Fixed half of a 690 V busway outlet, IP54, 3,000 a year. Datum: window centre on the cover's face.

The 45 x 190 window has 67 x 45.4 bays at y ±64.5 and wet potting up to z −1.2, over seals that rise to z −2.5. M4 screws at (±30, ±96). Live tabs, 4 x 30, tips z 14: (3.8, −64.5), (−1, −21.5), (−5.8, 21.5), (8.6, 64.5). Earth tabs, 4 x 32, tips z 19.5: (−14.5, ±64.5); beside each stands its bolted foot, equally long, out to x −30.5 and up to z 7. Jaws have two leaves and need 5 beside each tab face. With the lid off, no finger may reach a live tab.

Foam below is 2 thick, wanted at 1.4. The lid's inside is 90 wide, with its ceiling at z 21.5 over a 3 mm gasket wanted at 1.9. Its pins, 4.7 flatted to 3.9, lie at y 123.5, z 15.5, x ±41.2 to ±44, and must draw off along +y when upright. Its M6 screw, y −120, needs an insert (8 mm hole, head 1 thick) topping out at z 12.

Cells, slots and snap hinges in one insulating piece mean a moulding: PBT-GF30 V0, shell 2.5, with 1° of draft outside and 0.5° on the ribs.

The deck is at z 20.5, so live tips lie 6.5 down. A bar 2 wide and 5.5 deep runs along above each live tab and leaves two 6 x 36 slits, enough for the leaves but too narrow for a finger. Earth tabs get open 14 x 36 slots.

Every tab has its own cell, whose walls dip 1.1 into the potting. The outer cells enter the bays with 0.46 of play a side and locate the base. Feet at the screws stop the foam at 1.4, and a 0.9 groove in the deck sets the lid gasket at 1.9.

Each hinge seat has a 4.2 way in, past a snap arm whose 0.9 barb leaves 3.3. The flatted pin bends the arm by 0.6. The insert's boss stands outside the sealed room, with two gussets and a drain notch.

CAD program (build123d, mm):

```python
"""Outlet base. It stands under the lid"""

import math
from build123d import *

SIDES = (-1, 1)
BAR_T = 4
EARTH_T = 2
FILM = 0.4  # two full turns of 0.2 polyester, which start and end under the bar's lower edge: no lap adds to the stack's width
STACK_PITCH = BAR_T + 2 * FILM
STACK_W = 4 * STACK_PITCH + EARTH_T + 2 * FILM
STEP = {"PE": -2, "L3": -1, "L2": 0, "L1": 1, "N": 2}  # each pole's place in the stack of bars, counted from L2
THICK = {pole: EARTH_T if pole == "PE" else BAR_T for pole in STEP}
MIDDLE_X = STACK_W / 2 - 2.5 * STACK_PITCH
STACK_X = {pole: MIDDLE_X + step * STACK_PITCH + (BAR_T - THICK[pole]) / 2 for pole, step in STEP.items()}
LIVE = ("L1", "L2", "L3", "N")
TAB_T = 4
TAB_PITCH = 43
TAB_Y = {pole: (place - 1.5) * TAB_PITCH for place, pole in enumerate(LIVE)}
EARTH_Y = TAB_Y["N"]  # one at each end of the row, so that a tilted box too meets earth first
EARTH_X = -14.5
TIP_R = 1
ROOT_R = 0.4
WINDOW_R = 3.5
BOLT_HOLE = 6.6
SHELL = 2.5
DRAFT = 1
LEAN = math.tan(math.radians(DRAFT))
RIB_DRAFT = 0.5
RIB_T = 1.5
BLEND_R = 0.6  # inside corners of the mouldings
GASKET_R = 2
BASE_W = 88
BASE_L = 220
BASE_R = 4
DECK_H = 20.5
DECK_R = 1
CEILING = DECK_H - SHELL
BASE_LIFT = 1.4  # the gasket as squeezed
CELL_WALL = 1.8
CELL_PLAY = 0.3
CELL_W = 28  # of the two middle cells
CELL_L = TAB_PITCH - CELL_WALL
BAY_W = 67  # the cover's window widens to a bay at each earth tab
SPIGOT = 2.3
PARTITION_X = -5.4
JAW_ROOM = 5  # beside each face of a tab: a leaf of 2, its spring of 0.8, 1 of flare and 1.2 of misalignment
MOUTH_W = TAB_T + 2 * JAW_ROOM
MOUTH_L = 36
FINGER_BAR_T = 2  # it parts each live mouth into two slits of 6, one for each leaf of the jaw
FINGER_BAR_H = 5.5
MOUTH_LEAD = 0.5
WELL_X = 30
WELL_Y = 96
WELL_SPOTS = [(across * WELL_X, along * WELL_Y) for across in SIDES for along in SIDES]
WELL_D = 10.5
WELL_WALL = 1.8
WELL_FLOOR = 3
WELL_FOOT_D = 9
BASE_SCREW_HOLE = 4.8
LID_FRONT = -130.5
LID_BACK = 132
LID_TOP = 24
LID_GASKET_W = 84
LID_GASKET_L = 216
LID_GASKET_BAND = 4
LID_GROOVE_DEPTH = 0.9  # in the deck; the lid squeezes the gasket by 28 to 37%
PIVOT_Y = 123.5
PIVOT_H = 15.5
KEYHOLE = 4.2
SEAT_D = 5
SILL_TOP = PIVOT_H - SEAT_D / 2
SILL_T = 3
BARB = 0.9  # the flatted pin bends the arm by 0.6 (0.5% at its root); the pin's full round would bend it by 1.4 (1.2%)
BARB_Y = PIVOT_Y + 2
ARM_SLIT = 1.3
ARM_T, ARM_TIP_T = 1.5, 1
ARM_ROOT_R = 1
ARM_ROOT_Y = 111.3
ARM_TOP = SILL_TOP - SILL_T - 2 * ARM_ROOT_R
HOOK_W = 78
HOOK_Y = 130
SCREW_Y = -120
INSERT_D = 8
INSERT_HOLE_L = 9
BOSS_D, BOSS_H, BOSS_RIB_T = 14.6, 11, 1.8
DRAIN_W = 2
ON_FLOOR = (Align.CENTER, Align.CENTER, Align.MIN)


def patch(u0, v0, u1, v1):
    """A rectangle between two corners."""
    with BuildSketch() as sketch:
        with Locations(((u0 + u1) / 2, (v0 + v1) / 2)):
            Rectangle(abs(u1 - u0), abs(v1 - v0))
    return sketch.sketch


def corners(sketch, *spots):
    """The sketch's corners at the given places."""
    return [sketch.vertices().sort_by_distance((u, v, 0))[0] for u, v in spots]


def drafted(plan, start, end, angle=DRAFT):
    """A plan carried up or down from one height to another, narrowing by the mould's draft."""
    root = Plane((0, 0, start), z_dir=(0, 0, end - start))
    with BuildPart() as prisms:
        for island in plan.faces():
            with BuildPart() as prism:
                with BuildSketch(Plane.XY.offset(start)):
                    add(island)
                extrude(amount=end - start)
                draft(prism.faces().filter_by(Plane.XY, reverse=True), root, angle)
    return prisms.part


def level_faces(part, height):
    return part.faces().filter_by(Plane.XY).filter_by(lambda face: math.isclose(face.center().Z, height))


def outlet_plan(width, front, back, radius, inset=0):
    """Base or lid from above, round at the screw's end and square toward the hinge."""
    with BuildSketch() as plan:
        add(patch(inset - width / 2, front + inset, width / 2 - inset, back))
        fillet(plan.vertices().group_by(Axis.Y)[0], radius - inset)
    return plan.sketch


def hinge_slot():
    """Seen from the side: the narrow way in and the seat of a lid's pin, which bears on a solid sill, and the slit that frees the tapered snap arm under that sill"""
    sill_end, sill_foot, crest = BARB_Y - ARM_SLIT, SILL_TOP - SILL_T, SILL_TOP + BARB
    lip, wrist = SILL_TOP + KEYHOLE, ARM_TOP - ARM_T + ARM_TIP_T
    with BuildSketch() as slot:
        Polygon((ARM_ROOT_Y, ARM_TOP), (BARB_Y, wrist), (BARB_Y, crest), (BARB_Y + BARB, crest), (HOOK_Y, SILL_TOP), (HOOK_Y, CEILING),
                (HOOK_Y - CEILING + lip, lip), (PIVOT_Y, lip), (PIVOT_Y, SILL_TOP), (sill_end, SILL_TOP), (sill_end, sill_foot), (ARM_ROOT_Y, sill_foot), align=None)
        fillet(corners(slot, (BARB_Y, wrist), (sill_end, sill_foot)), TIP_R)
        with Locations((ARM_ROOT_Y, ARM_TOP + ARM_ROOT_R)):
            Circle(ARM_ROOT_R)
        with Locations((PIVOT_Y, PIVOT_H)):
            Circle(SEAT_D / 2)
    return slot.sketch


def gasket_band(play=0):
    """The lid gasket from above, with some play on both sides."""
    inset = 2 * (LID_GASKET_BAND + play)
    with BuildSketch() as band:
        RectangleRounded(LID_GASKET_W + 2 * play, LID_GASKET_L + 2 * play, GASKET_R + play)
        RectangleRounded(LID_GASKET_W - inset, LID_GASKET_L - inset, GASKET_R - play, mode=Mode.SUBTRACT)
    return band.sketch


def cell_walls():
    """A cell for each tab, from the deck down into the potting; the walls of the outer ones enter the cover's bays and locate the base"""
    spigot_w = BAY_W - 2 * CELL_PLAY
    with BuildPart() as walls:
        with BuildSketch(mode=Mode.PRIVATE) as spigots:
            with GridLocations(0, 2 * EARTH_Y, 1, 2):
                RectangleRounded(spigot_w, CELL_L + 2 * CELL_WALL, WINDOW_R)
            Rectangle(CELL_W + 2 * CELL_WALL, 2 * EARTH_Y)
            fillet(spigots.vertices().filter_by_position(Axis.X, -CELL_W, CELL_W), TIP_R)
        add(drafted(spigots.sketch, CEILING, -SPIGOT, RIB_DRAFT))
        with BuildSketch(mode=Mode.PRIVATE) as cells:
            with GridLocations(0, 2 * EARTH_Y, 1, 2):
                Rectangle(spigot_w - 2 * CELL_WALL, CELL_L)
                with Locations((PARTITION_X, 0)):
                    Rectangle(RIB_T, CELL_L, mode=Mode.SUBTRACT)
            with GridLocations(0, TAB_PITCH, 1, 2):
                Rectangle(CELL_W, CELL_L)
            fillet(cells.vertices(), WINDOW_R - CELL_WALL)
        add(drafted(cells.sketch, -SPIGOT, CEILING, RIB_DRAFT), mode=Mode.SUBTRACT)
    return walls.part


def screw_boss():
    """Its two ribs rise along the front wall and lead the lid gasket's pull into the deck"""
    wall = (SHELL - BASE_L) / 2
    with BuildPart() as boss:
        with BuildSketch(mode=Mode.PRIVATE) as plan:
            with Locations((0, SCREW_Y)):
                Circle(BOSS_D / 2)
            with GridLocations(BOSS_D / 2, 0, 2, 1):
                add(patch(-BOSS_RIB_T / 2, SCREW_Y, BOSS_RIB_T / 2, wall))
            fillet(plan.vertices().filter_by_position(Axis.Y, SCREW_Y + RIB_T, -BASE_L / 2), BLEND_R)
        add(drafted(plan.sketch, BASE_LIFT, DECK_H, RIB_DRAFT))
        with BuildSketch(Plane.YZ) as slope:
            knee = (SCREW_Y + BOSS_D / 2 - BLEND_R, BOSS_H)
            Polygon((LID_FRONT, BOSS_H), knee, (wall, DECK_H - DECK_R), (wall, LID_TOP), (LID_FRONT, LID_TOP), align=None)
            fillet(corners(slope, knee), RIB_T)
        extrude(amount=BOSS_D, both=True, mode=Mode.SUBTRACT)
    return boss.part


room_w, room_l, rib_end = BASE_W - 2 * SHELL, BASE_L - 2 * SHELL, (BASE_L - SHELL) / 2
live_spots = [(STACK_X[pole], TAB_Y[pole]) for pole in LIVE]
with BuildPart() as base:
    # A box, hollow from below round four screw wells, which ribs tie to the walls
    add(drafted(outlet_plan(BASE_W, -BASE_L / 2, HOOK_Y, BASE_R), BASE_LIFT, DECK_H))
    fillet(base.edges().group_by(Axis.Z)[-1], DECK_R)
    with BuildSketch(mode=Mode.PRIVATE) as room:
        Rectangle(room_w, room_l)
        with Locations(*WELL_SPOTS):
            Circle(WELL_D / 2 + WELL_WALL, mode=Mode.SUBTRACT)
        with GridLocations(WELL_X + BASE_W / 2, 2 * WELL_Y, 2, 2):
            Rectangle(BASE_W / 2 - WELL_X, RIB_T, mode=Mode.SUBTRACT)
        with GridLocations(2 * WELL_X, WELL_Y + BASE_L / 2, 2, 2):
            Rectangle(RIB_T, BASE_L / 2 - WELL_Y, mode=Mode.SUBTRACT)
        fillet(room.vertices(), TIP_R)
    add(drafted(room.sketch, BASE_LIFT, CEILING, RIB_DRAFT), mode=Mode.SUBTRACT)
    add(cell_walls())
    fillet(level_faces(base, CEILING).edges(), BLEND_R)
    # A finger bar from wall to wall over each live tab
    with BuildSketch(mode=Mode.PRIVATE) as finger_bars:
        with Locations(*live_spots):
            Rectangle(FINGER_BAR_T, TAB_PITCH)
    add(drafted(finger_bars.sketch, CEILING, DECK_H - FINGER_BAR_H, RIB_DRAFT))
    # The wells' feet pass the gasket and stop its squeeze; their shoulders seal round the screws
    with Locations(*WELL_SPOTS):
        Cone(WELL_FOOT_D / 2 - LEAN * BASE_LIFT, WELL_FOOT_D / 2, BASE_LIFT, align=ON_FLOOR)
    fillet(level_faces(base, BASE_LIFT).edges().filter_by(GeomType.CIRCLE).filter_by(lambda edge: math.isclose(edge.radius, WELL_FOOT_D / 2)), BLEND_R)
    with Locations(*WELL_SPOTS):
        with Locations((0, 0, WELL_FLOOR)):
            Cone(WELL_D / 2, WELL_D / 2 + LEAN * DECK_H, DECK_H, align=ON_FLOOR, mode=Mode.SUBTRACT)
    fillet(level_faces(base, WELL_FLOOR).edges(), BLEND_R)
    with Locations(*WELL_SPOTS):
        Hole(BASE_SCREW_HOLE / 2)
    # Two slits for each live jaw and a slot for each earth jaw, with lead-ins
    with BuildSketch(Plane.XY.offset(DECK_H)):
        with Locations(*live_spots):
            with GridLocations((MOUTH_W + FINGER_BAR_T) / 2, 0, 2, 1):
                RectangleRounded((MOUTH_W - FINGER_BAR_T) / 2, MOUTH_L, TIP_R)
        with Locations(*[(EARTH_X, end * EARTH_Y) for end in SIDES]):
            RectangleRounded(MOUTH_W, MOUTH_L, TIP_R)
    extrude(amount=-SHELL, mode=Mode.SUBTRACT)
    chamfer(base.edges(Select.LAST).group_by(Axis.Z)[-1], MOUTH_LEAD)
    # Groove of the lid gasket
    with BuildSketch(Plane.XY.offset(DECK_H)):
        add(gasket_band(ROOT_R))
    extrude(amount=-LID_GROOVE_DEPTH, mode=Mode.SUBTRACT)
    fillet(level_faces(base, DECK_H - LID_GROOVE_DEPTH).edges(), ROOT_R)
    # Hinge: the deck overhangs the back wall on two cheeks, and its end curls down between them
    add(drafted(patch(-BASE_W, BASE_L / 2, BASE_W, LID_BACK), BASE_LIFT, ARM_TOP - ARM_T), mode=Mode.SUBTRACT)
    fillet(level_faces(base, ARM_TOP - ARM_T).edges().sort_by(Axis.Y)[0], ARM_ROOT_R)
    with BuildSketch(mode=Mode.PRIVATE) as eaves:
        add(patch(-room_w / 2, BASE_L / 2, room_w / 2, LID_BACK))
        add(patch(-HOOK_W / 2, HOOK_Y - SHELL, HOOK_W / 2, LID_BACK), mode=Mode.SUBTRACT)
        fillet(eaves.vertices().filter_by_position(Axis.Y, 0, HOOK_Y), TIP_R)
    add(drafted(eaves.sketch, BASE_LIFT, CEILING), mode=Mode.SUBTRACT)
    fillet(level_faces(base, CEILING).edges().filter_by_position(Axis.Y, rib_end, HOOK_Y - BLEND_R), BLEND_R)
    with BuildSketch(*[Plane.YZ.offset(side * (BASE_W - SHELL) / 2) for side in SIDES]):
        add(hinge_slot())
    extrude(amount=SHELL, both=True, mode=Mode.SUBTRACT)
    # Boss of the lid screw, outside the sealed room; its foot stands on the cover, and its bore drains through a notch
    add(screw_boss())
    fillet(base.edges(Select.NEW).filter_by_position(Axis.Z, 2 * BASE_LIFT, DECK_H), BLEND_R)
    with Locations((0, SCREW_Y, BOSS_H)):
        Hole(INSERT_D / 2, INSERT_HOLE_L)
    with Locations((0, SCREW_Y)):
        Cone(BOSS_D / 2 - LEAN * BASE_LIFT, BOSS_D / 2, BASE_LIFT, align=ON_FLOOR)
        Cone(BOLT_HOLE / 2, INSERT_D / 2, BOSS_H - INSERT_HOLE_L, align=ON_FLOOR, mode=Mode.SUBTRACT)
    add(drafted(patch(-BOSS_D, SCREW_Y - DRAIN_W / 2, BOSS_D, SCREW_Y + DRAIN_W / 2), 0, DRAIN_W / 2), mode=Mode.SUBTRACT)

result = base.part
```
